We need the lid of an indoor marking robot, to keep concrete dust and hands off the electronics. Datum: the floor under the axle's midpoint, x toward the tail, z up. It meets a tub 380 wide along a sloping seam, from z 166 at x −136 to z 197 at x 264. The tub offers M4 threads in both ends, at y ±108 and 7 above the seam. They sit in blocks that rise 12 above the seam inside the lid, and a strip along each side rises 8; all stand 3.2 inside the seam's outer edge.

The top lies at z 274. A turning 26 mm collar passes through it at x 0, and a handle well of 102 × 116 at x 75. On the housing below the collar, a foam ring, 32 mm inside and 44 outside, presses against the underside of the top and keeps dust out. The top carries 16 mm buttons at x 143, y ±104; on the far side at z 236, a 22 mm stop button at x 100 and a 16 mm reset at x 160; and a display, 93 × 31 behind its bezel, facing the tail. A loose hood with 10 × 3 magnets and two 5.8 mm pegs covers the ink filler at x −104. Only hands load it. 120 a year, no steel moulds.

A shell 400 mm long at 120 a year, without steel moulds, points to thermoformed ABS. A hollow tool puts the accurate face outside, where the seam and the buttons are. Forming asks for draft and soft corners: the walls lean 1 degree and the edges have 8 mm radii.

Above the seam I keep an upright band of 16 mm, so the end screws at 7 mm meet a nearly vertical wall. From there a slope rises at the nose to x = −79, for the ink hatch of 130 × 72 mm, and another falls to the tail from x = 181, for the display.

The mean wall is 3 mm, which lets the hood's 3 mm magnets lie flush. The larger openings are routed after forming: 30 mm around the collar, for 2 mm of air, and 103 × 117 around the handle well. The outside is painted.

The part in FreeCAD (millimetres):

```python
"""Upper cover."""

import math
import FreeCAD as App
import Part
from FreeCAD import Vector

NOSE_X, TAIL_X, HALF_W = -136, 264, 190
DECK_Z = 274
SEAM_NOSE_Z, SEAM_TAIL_Z = 166, 197
BROW = 16  # upright band between the seam and each slope
DECK_NOSE_X, DECK_TAIL_X = -79, 181
EDGE_R = 8
WALL = 3  # a mean; the rims, which form thicker, are routed to it where blocks and strips lie
DRAFT = 1  # the walls lean in from the seam
COVER_RIM_Z = 164  # where the formed blank ends before trimming
SEAM_SCREWS_Y, SEAM_SCREW_UP = (-108, 108), 7
STOP_X, RESET_X, STOP_Z = 100, 160, 236  # on the far side, which faces the operator when the pen runs along a wall
STOP_D = 22
HATCH_W, HATCH_L, HATCH_UP, HATCH_R = 130, 72, 52, 10  # opening under the hood, measured up the slope
MAGNET_D = 10
HOOD_MAGNETS = [(s * 116, up) for s in (-1, 1) for up in (26, 76)]
HOOD_PEGS, PEG_D = [(s * 116, 51) for s in (-1, 1)], 6
TRAY_X = 75
TRAY_L = 110
TRAY_W = 124
TRAY_LIP = 4
TRAY_R = 8
BUTTON_X, BUTTON_Y, BUTTON_D = 143, 104, 16
DISPLAY_DOWN = 46
DISPLAY_CUT_W, DISPLAY_CUT_H, DISPLAY_CUT_R = 94, 32, 4
DECK_HOLE_D = 30
CLEAR = {2.5: 2.9, 3: 3.4, 4: 4.5, 5: 5.5, 6: 6.6}
LEAN = math.tan(math.radians(DRAFT))
SIDES = (-1, 1)  # near, far


def plane(origin, x_dir, z_dir):
    """The placement of a plane with that origin, x direction and normal."""
    return App.Placement(origin, App.Rotation(x_dir, z_dir.cross(x_dir), z_dir, "ZXY"))


SEAM = plane(Vector(NOSE_X, 0, SEAM_NOSE_Z), Vector(TAIL_X - NOSE_X, 0, SEAM_TAIL_Z - SEAM_NOSE_Z), Vector(SEAM_NOSE_Z - SEAM_TAIL_Z, 0, TAIL_X - NOSE_X))
NOSE_BROW, TAIL_BROW = (NOSE_X + BROW * LEAN, SEAM_NOSE_Z + BROW), (TAIL_X - BROW * LEAN, SEAM_TAIL_Z + BROW)
NOSE_SLOPE = plane(Vector(NOSE_BROW[0], 0, NOSE_BROW[1]), Vector(0, -1, 0), Vector(NOSE_BROW[1] - DECK_Z, 0, DECK_NOSE_X - NOSE_BROW[0]))
TAIL_SLOPE = plane(Vector(DECK_TAIL_X, 0, DECK_Z), Vector(0, 1, 0), Vector(DECK_Z - TAIL_BROW[1], 0, TAIL_BROW[0] - DECK_TAIL_X))
DECK = App.Placement(Vector(0, 0, DECK_Z), App.Rotation())


def far_side(x, z):
    """The far side's outer face above the seam, upright, with its origin at that place."""
    out = Vector(0, 1, 0) + SEAM.Rotation.multVec(Vector(0, 0, LEAN))
    y = HALF_W - Vector(x - NOSE_X, 0, z - SEAM_NOSE_Z).dot(out) / out.y
    return plane(Vector(x, y, z), Vector(-out.y, out.x, 0), out)


def seam_point(end, y):
    """On the seam at the nose (-1) or tail (1), looking outward."""
    origin = Vector(NOSE_X, y, SEAM_NOSE_Z) if end < 0 else Vector(TAIL_X, y, SEAM_TAIL_Z)
    return plane(origin, Vector(0, end, 0), Vector(end, 0, 0))


SEAM_POINTS = [seam_point(end, y) for end in SIDES for y in SEAM_SCREWS_Y]
STOP, RESET = far_side(STOP_X, STOP_Z), far_side(RESET_X, STOP_Z)
BUTTONS = [(BUTTON_X, s * BUTTON_Y) for s in SIDES]


def formed_body():
    """The outside of the upper cover as it leaves the forming tool."""
    nose = (NOSE_X + (COVER_RIM_Z - SEAM_NOSE_Z) * LEAN, COVER_RIM_Z)
    tail = (TAIL_X - (COVER_RIM_Z - SEAM_TAIL_Z) * LEAN, COVER_RIM_Z)
    outline = [tail, TAIL_BROW, (DECK_TAIL_X, DECK_Z), (DECK_NOSE_X, DECK_Z), NOSE_BROW, nose, tail]
    half = HALF_W + EDGE_R
    profile = Part.Face(Part.makePolygon([Vector(x, -half, z) for x, z in outline]))
    body = profile.extrude(Vector(0, 2 * half, 0))

    # Leaning sides, drawn across the seam
    low, high = -50, 150
    section = [(-HALF_W + low * LEAN, low), (HALF_W - low * LEAN, low), (HALF_W - high * LEAN, high), (-HALF_W + high * LEAN, high)]
    section.append(section[0])
    flanks = Part.Face(Part.makePolygon([Vector(-100, y, up) for y, up in section])).extrude(Vector(600, 0, 0))
    body = body.common(flanks.transformed(SEAM.toMatrix())).Solids[0]

    # All edges but those of the rim
    edges = [e for e in body.Edges if e.BoundBox.ZMax > COVER_RIM_Z + 1]
    return body.makeFillet(EDGE_R, edges).Solids[0]


def round_cut(place, x, y, radius):
    """A round cutter through the wall at x, y on a plane."""
    depth = WALL + 1
    return Part.makeCylinder(radius, 2 * depth, Vector(x, y, -depth)).transformed(place.toMatrix())


def rectangle_cut(place, x, y, length, width, radius):
    """A cutter with rounded corners through the wall, centred at x, y on a plane."""
    depth = WALL + 1
    box = Part.makeBox(length, width, 2 * depth, Vector(x - length / 2, y - width / 2, -depth))
    box = box.makeFillet(radius, [e for e in box.Edges if e.BoundBox.ZLength > depth])
    return box.transformed(place.toMatrix())


cover = formed_body()
rim = min(cover.Faces, key=lambda f: f.CenterOfMass.z)
cover = cover.makeThickness([rim], -WALL, 1e-4, True)
above_seam = Part.makeBox(600, 500, 200, Vector(-100, -250, 0)).transformed(SEAM.toMatrix())
cover = cover.common(above_seam)

cuts = [
    round_cut(DECK, 0, 0, DECK_HOLE_D / 2),
    rectangle_cut(DECK, TRAY_X, 0, TRAY_L - 2 * TRAY_LIP + 1, TRAY_W - 2 * TRAY_LIP + 1, TRAY_R - TRAY_LIP + 0.5),
]
cuts += [round_cut(DECK, x, y, BUTTON_D / 2 + 0.25) for x, y in BUTTONS]
cuts.append(rectangle_cut(TAIL_SLOPE, 0, -DISPLAY_DOWN, DISPLAY_CUT_W, DISPLAY_CUT_H, DISPLAY_CUT_R))
# Ink hatch, seats of the hood's magnets and pegs, holes of the stop and reset buttons, and screw holes
cuts.append(rectangle_cut(NOSE_SLOPE, 0, HATCH_UP, HATCH_W, HATCH_L, HATCH_R))
cuts += [round_cut(NOSE_SLOPE, x, y, MAGNET_D / 2 + 0.1) for x, y in HOOD_MAGNETS]
cuts += [round_cut(NOSE_SLOPE, x, y, PEG_D / 2 + 0.25) for x, y in HOOD_PEGS]
cuts.append(round_cut(STOP, 0, 0, STOP_D / 2 + 0.25))
cuts.append(round_cut(RESET, 0, 0, BUTTON_D / 2 + 0.25))
cuts += [round_cut(point, 0, SEAM_SCREW_UP, CLEAR[4] / 2) for point in SEAM_POINTS]
cover = cover.cut(cuts)

result = cover
Part.show(result)
```
